- Service cover on the back of a robot's elbow housing, over a motor and a moving cable loop.
- Datum: the housing's machined face, 60 mm from the elbow axis. The origin is the foot of the perpendicular from that axis; u is across, v up the face.
- Rim: 114 wide from v = -60 to 26, narrowing to 100 at v = 80.
- M4 threads at (±50, -40), (±51, 18) and (±45, 66).
- Between them: sponge packing, 2 thick, to be squeezed to 1.3.
- Inside: the motor's end stands 8.3 mm out of the face near v = 30. The cable loop stands out 29 mm near v = 14 and needs slack to twist by ±190°.
- Outside: the elbow swings between two cheeks 124 mm apart, over a bridge 126 mm from its axis.
- Washing, steam and knocks; IP67.
- Quantity: 3000 a year.

The cable loop sets the height and the bridge limits it. I give the cover a roof with its ridge at v = 26, about 46 mm high after rounding. From the elbow axis that is √((60 + 1.3 + 46)² + 26²) = 110 mm, so it passes the bridge with some 15 mm to spare. The roof falls to about 22 mm at the lower end and 6 at the upper, where nothing stands behind it. At 114 mm wide it keeps 5 mm from each cheek.

An open shell with a 2.5 mm wall, 2.2 to 2.4 round the screws' notches, and drafted sides comes straight out of a pressure die. A380 is the usual alloy for that. Drilling and paint follow.

Six lands, 1.3 high, stop the squeeze of the packing at the right place. The screw heads stand on 3.7 mm floors in notches that open to the sides, so a driver gets in and washing water runs out.

The model, in build123d:

```python
"""Elbow cover. X is u and Y is v; z = 0 is its sealing face, 1.3 out from the housing's machined face."""

import math
from collections import defaultdict, namedtuple
from functools import cache
from build123d import *

FRONT = (1, 0, 0)
LEFT = (0, 1, 0)
UP = (0, 0, 1)
DOWN = (0, 0, -1)
ORIGIN = (0, 0, 0)
COVER_WALL = 2.5
FOAM_SEAM = 1.3
LAND = {3: 5.4, 4: 7}  # round each screw of a cover, passes the packing and limits its squeeze
LEAD_IN = 0.5
PITCH = {3: 0.5, 4: 0.7, 5: 0.8, 6: 1, 8: 1.25, 10: 1, 12: 1}  # M10 x 1 and M12 x 1 are the threads of air fittings and sockets
CLEAR = {3: 3.4, 4: 4.5, 5: 5.5, 6: 6.6, 10: 11}
HEAD = {3: 5.5, 4: 7, 5: 8.5, 6: 10, 8: 13, 10: 16}
Round = namedtuple("Round", "u v r")  # in an outline: an arc about this centre; a plain (u, v, r) is a rounded corner
ELBOW_RIM = [(57, -60, 9), (57, 26, 60), (50, 80, 10), (-50, 80, 10), (-57, 26, 60), (-57, -60, 9)]
ELBOW_SCREWS = [(u * way, v) for u, v in ((50, -40), (51, 18), (45, 66)) for way in (1, -1)]


def level(z):
    return Plane.XY.offset(z)


def across(x):
    """The plane across X, with u along Y and v along Z."""
    return Plane.YZ.offset(x)


def seat(at, way, turn=0):
    """The place at a point with its Z along way. Its X is the part's X (Y, on an axis along X), turned by turn."""
    return Plane(at, x_dir=LEFT if abs(Vector(way).X) > 1e-6 else FRONT, z_dir=way).location * Rot(0, 0, turn)


def point(place, at=ORIGIN):
    return tuple(round(v, 4) for v in (place * Pos(*at)).position)


def heading(place, way=UP):
    return tuple(round(v, 6) for v in (place * Pos(*way)).position - place.position)


def shifted(at, way, by):
    return tuple(Vector(at) + Vector(way) * by)


def against(way):
    return tuple(-v for v in way)


def on_plane(plane, spots):
    return [point(plane.location, (u, v, 0)) for u, v in spots]


def corner_arcs(corners, inset):
    """Start, middle and end of the arc at each corner of an outline (anticlockwise) that is drawn in by inset."""
    lines = []
    for a, b in zip(corners, corners[1:] + corners[:1]):
        ra, rb = (c.r if isinstance(c, Round) else 0 for c in (a, b))
        angle = math.atan2(b[1] - a[1], b[0] - a[0]) - math.acos((ra - rb) / math.dist(a[:2], b[:2]))
        normal = Vector(math.cos(angle), math.sin(angle))
        lines.append((normal, normal.dot(Vector(a[:2])) + ra - inset))
    arcs = []
    for corner, (n0, d0), (n1, d1) in zip(corners, lines[-1:] + lines, lines):
        turn = n0.cross(n1).Z
        if isinstance(corner, Round):
            r, centre, middle = corner.r - inset, Vector(corner[:2]), Vector(n1.Y - n0.Y, n0.X - n1.X)
        else:
            sign = math.copysign(1, turn)
            r, middle = sign * max(corner[2] - sign * inset, min(corner[2] / 2, 4)), n0 + n1
            centre = Vector((d0 - r) * n1.Y - (d1 - r) * n0.Y, (d1 - r) * n0.X - (d0 - r) * n1.X) / turn
        arcs.append([centre + n.normalized() * r for n in (n0, middle, n1)])
    return arcs


def outline(corners, inset=0.0, halved=False):
    """A face of straight lines and tangent arcs round the corners; halved: each arc in two edges."""
    arcs = [Edge.make_three_point_arc(*arc) for arc in corner_arcs(corners, inset)]
    edges = []
    for arc, after in zip(arcs, arcs[1:] + arcs[:1]):
        edges += [arc.trim(0, 0.5), arc.trim(0.5, 1)] if halved else [arc]
        edges.append(Edge.make_line(arc @ 1, after @ 0))
    return Face(Wire(edges))


def slab(corners, on, *levels, mode=Mode.ADD):
    """An outline carried through levels (height, inset): a drafted extrusion."""
    return loft([on(height) * outline(corners, inset) for height, inset in levels], ruled=True, mode=mode)


def prism(corners, on, start, end, inset=0.0, mode=Mode.ADD):
    return extrude(on(start) * outline(corners, inset), abs(end - start), dir=on(end).origin - on(start).origin, mode=mode)


def turned(profile, at=ORIGIN, way=UP, mode=Mode.ADD):
    """A profile of (radius, height) revolved about an axis."""
    section = Face(Wire.make_polygon([(r, 0, z) for r, z in profile]))
    return revolve(seat(at, way, 37) * section, Axis(at, way), mode=mode)


def rods(points, way, d, start, end, taper=0.0, mode=Mode.ADD):
    """Round bosses or holes, from start to end along way; they narrow toward the end by taper."""
    length = end - start
    rod = Solid.make_cone(d / 2, d / 2 - taper * length, length) if taper else Solid.make_cylinder(d / 2, length)
    add([seat(shifted(at, way, start), way, 37) * rod for at in points], mode=mode)


def creases(part, where):
    """The sharp edges of a part whose middle satisfies where(point)."""
    faces = defaultdict(list)
    for face in part.faces():
        for edge in face.edges():
            faces[edge].append(face)
    return [edge for edge, pair in faces.items() if len(pair) == 2 and where(edge @ 0.5) and pair[0].normal_at(edge @ 0.5).dot(pair[1].normal_at(edge @ 0.5)) < 0.97]


Facing = namedtuple("Facing", "at way")
Bore = namedtuple("Bore", "at way d depth fit", defaults=[False])
Spot = namedtuple("Spot", "points way d height")
Spigot = namedtuple("Spigot", "at way d height")
Pocket = namedtuple("Pocket", "low high way r flanks", defaults=[False])
Drilled = namedtuple("Drilled", "points way d depth sink", defaults=[0])
Reamed = namedtuple("Reamed", "points way d depth")
Tapped = namedtuple("Tapped", "points way d depth")
Teeth = namedtuple("Teeth", "at way count r width depth face")
BeltTeeth = namedtuple("BeltTeeth", "at way count belt")
ArcSlot = namedtuple("ArcSlot", "at way r start end width depth")


def belt_groove(belt, teeth):
    """Half an HTD groove on +X: the centres of its round root and of its tip radius, and the direction square to the flank that joins them."""
    r, flank = pulley_r(belt, teeth), math.radians(belt.flank)
    root, along, normal = Vector(r - belt.groove_depth + belt.groove / 2, 0), Vector(math.cos(flank), math.sin(flank)), Vector(-math.sin(flank), math.cos(flank))
    start = root + normal * (belt.groove / 2 + belt.tip)
    run = math.sqrt(start.dot(along) ** 2 - start.dot(start) + (r - belt.tip) ** 2) - start.dot(along)
    return root, start + along * run, normal


def groove_face(belt, teeth):
    root, tip, normal = belt_groove(belt, teeth)
    out, bottom = tip.normalized(), root - Vector(belt.groove / 2, 0)
    upper = [root + normal * belt.groove / 2, tip - normal * belt.tip, tip + (out - normal).normalized() * belt.tip, tip + out * belt.tip, tip + out * (belt.tip + 1)]
    lower = [Vector(p.X, -p.Y) for p in upper]
    edges = [Edge.make_three_point_arc(lower[0], bottom, upper[0]), Edge.make_line(lower[-1], upper[-1])]
    for p in (upper, lower):
        edges += [Edge.make_line(*p[:2]), Edge.make_three_point_arc(*p[1:4]), Edge.make_line(*p[3:])]
    return Face(Wire(edges))


def machine(cuts):
    """Takes a list of cuts off the part that is being built."""
    off = Mode.SUBTRACT
    for cut in cuts:
        match cut:
            case Facing(at, way):
                rods([at], way, 900, 0, 30, mode=off)
            case Bore(at, way, d, depth, fit):
                mouth = [(d / 2, -LEAD_IN), (d / 2 + LEAD_IN, 0)] if fit else [(d / 2, 0)]
                turned([(0, -depth), (d / 2, -depth), *mouth, (0, 0)], at, way, off)
            case Spot(points, way, d, height):
                rods(points, way, d, 0, height, mode=off)
            case Spigot(at, way, d, height):
                turned([(d / 2 - LEAD_IN, 0), (d / 2, -LEAD_IN), (d / 2, -height), (d / 2 + 16, -height), (d / 2 + 16, 0)], at, way, off)
            case Pocket(low, high, way, r, _):
                box = Solid.make_box(*(b - a for a, b in zip(low, high)), Plane(low))
                add(box.fillet(r, box.edges().filter_by(Axis(ORIGIN, way))), mode=off)
            case Drilled(points, way, d, depth, sink):
                rods(points, way, d, -depth, 0, mode=off)
                if sink:
                    rods(points, against(way), sink, 0, (sink - d) / 2 + 0.1, 1, off)
            case Teeth(at, way, count, r, width, depth, face):
                with BuildSketch(Plane(seat(at, way)), mode=Mode.PRIVATE) as grooves:
                    with PolarLocations(r - depth + width, count):
                        SlotOverall(2 * width, width)
                extrude(grooves.sketch, -face, mode=off)
            case BeltTeeth(at, way, count, belt):
                with BuildSketch(Plane(seat(at, way)), mode=Mode.PRIVATE) as grooves:
                    with PolarLocations(0, count):
                        add(groove_face(belt, count))
                extrude(grooves.sketch, belt.face, dir=against(way), mode=off)
            case ArcSlot(at, way, r, start, end, width, depth):
                with BuildSketch(Plane(seat(at, way)), mode=Mode.PRIVATE) as slot:
                    SlotArc(Edge.make_circle(r, start_angle=start, end_angle=end), width)
                extrude(slot.sketch, depth, dir=against(way), mode=off)
            case Reamed(points, way, d, depth):
                rods(points, way, d, -depth, 0, mode=off)
                rods(points, against(way), d + 2 * LEAD_IN, 0, LEAD_IN + 0.1, 1, off)
            case Tapped(points, way, d, depth):
                core, floor = (d - PITCH[d]) / 2, -depth - 2 * PITCH[d]
                hole = turned([(0, floor), (core, floor), (core, -depth), (d / 2, -depth), (d / 2, 0.01), (0, 0.01)], mode=Mode.PRIVATE)
                add([seat(at, way) * hole for at in points], mode=off)


def pulley_r(belt, teeth):
    return teeth * belt.pitch / (2 * math.pi) - belt.offset


def lands(plane, screws, way, screw):
    rods(on_plane(plane, screws), against(way), LAND[screw], 0, FOAM_SEAM, 0.06)


ELBOW_COVER_FLOOR = 3.7
ELBOW_COVER_CUTS = [Drilled(on_plane(level(-FOAM_SEAM), ELBOW_SCREWS), DOWN, CLEAR[4], ELBOW_COVER_FLOOR + FOAM_SEAM + 0.5)]


@cache
def elbow_cap(wall):
    """The elbow cover's outside, or with a wall the room in it, standing on its sealing face."""
    roof = [(-75, -30, 1), (100, -30, 1), (100, -9, 1), (26, 48, 14), (-75, 17, 1)]
    with BuildPart() as cap:
        slab(ELBOW_RIM, level, (-11, wall - 0.6), (55, wall + 3))
        prism(roof, across, -70, 70, wall, Mode.INTERSECT)
        fillet(creases(cap.part, lambda p: p.Z > -9), 8 - wall)
        split(bisect_by=Plane.XY)
        for u, v in ELBOW_SCREWS:
            notch = [Round(u, v, HEAD[4] / 2 + 0.5), Round(1.5 * u, v, HEAD[4])]
            slab(notch, level, (-1 if wall else ELBOW_COVER_FLOOR, -0.85 * wall), (60, -0.85 * wall - 3), mode=Mode.SUBTRACT)
    return cap.part


def elbow_lands():
    with BuildPart() as underside:
        lands(level(0), ELBOW_SCREWS, UP, 4)
    return underside.part


def end(on, by, frame, at, out, row=None, **more):
    return {"on": on, "by": by, "at": point(frame, at), "out": heading(frame, out), **({"row": heading(frame, row)} if row else {}), **more}


with BuildPart() as shell:
    add(elbow_cap(0))
    add(elbow_cap(COVER_WALL), mode=Mode.SUBTRACT)
    add(elbow_lands())
    machine(ELBOW_COVER_CUTS)

result = shell.part
```
